Once the teeth are through the work, the sinking bow trips a limit switch and the motors stop. We need the arm that carries the trip block from the bow support out over that switch.

Take the bow's pivot axis as datum, with the bow down. The support's front face is upright and square to the axis; 36 to 80 mm above the axis it reaches from 34 mm left to 28 mm right. The trip block lies in the same plane as that face. Its two M8 bolts, with heads 5.3 mm high, sit 93 and 113 mm to the left and 55.5 mm up. The block must be adjustable by 20 mm either way along the arm.

The bed's edge passes 15.5 mm in front of the support's face. Over the switch, stay at least 36 mm above the axis.

The screw presses the plunger 2.2 mm and the contact opens at 2, so the arm must not give. Coolant and chips; 400 a year.

Only 0.2 mm lies between the set travel and the point where the contact opens, so stiffness decides the shape. I use a flat bar on edge, 8 mm thick, 25 mm deep and 166 mm long, laser-cut from S235 plate. Each 10 N on the trip screw bends it by less than 0.01 mm.

It lies flat on the support's front face, so support and trip block share one plane and nothing has to be bent. The 8 mm plate and the 5.3 mm bolt heads take 13.3 of the 15.5 mm in front of that face, which leaves 2.2 mm to the bed's edge. Its lower edge is 43 mm above the pivot axis, clear of the switch.

Two M6 screws, 26 mm apart, hold it and keep it from turning. A slot 9 mm wide takes the M8 bolts and lets the block move 23 mm outward and 33 mm inward, to bring the screw over the plunger. The screw holes are drilled, and the arm is painted.

The model, in FreeCAD:

```python
"""Switch striker."""

import FreeCAD as App
import Part
from FreeCAD import Vector

Y = Vector(0, 1, 0)
STRIKER_Z = 55.5
CLEAR = {3: 3.4, 4: 4.5, 5: 5.5, 6: 6.6, 8: 9, 10: 11, 12: 13.5}
STRIKER_SCREWS = [Vector(x, -6, STRIKER_Z) for x in (-19, 7)]


def link(a, b, r):
    """Two equal circles and their common tangents, from a to b along x."""
    up, out = Vector(0, 0, r), Vector(r, 0, 0)
    edges = [
        Part.Arc(a + up, a - out, a - up),
        Part.LineSegment(a - up, b - up),
        Part.Arc(b - up, b + out, b + up),
        Part.LineSegment(b + up, a + up),
    ]
    return Part.Face(Part.Wire([edge.toShape() for edge in edges]))


bar = Part.makeBox(166, 8, 25, Vector(-150, -6, 43))
corners = [e for e in bar.Edges if e.CenterOfMass.x < -149.9 and abs(e.Length - 8) < 0.01]
bar = bar.makeFillet(6, corners)

slot = link(Vector(-136, -6, STRIKER_Z), Vector(-60, -6, STRIKER_Z), 4.5).extrude(Y * 8)
holes = [Part.makeCylinder(CLEAR[6] / 2, 8, place, Y) for place in STRIKER_SCREWS]
bar = bar.cut([slot, *holes])

result = bar
Part.show(result)
```
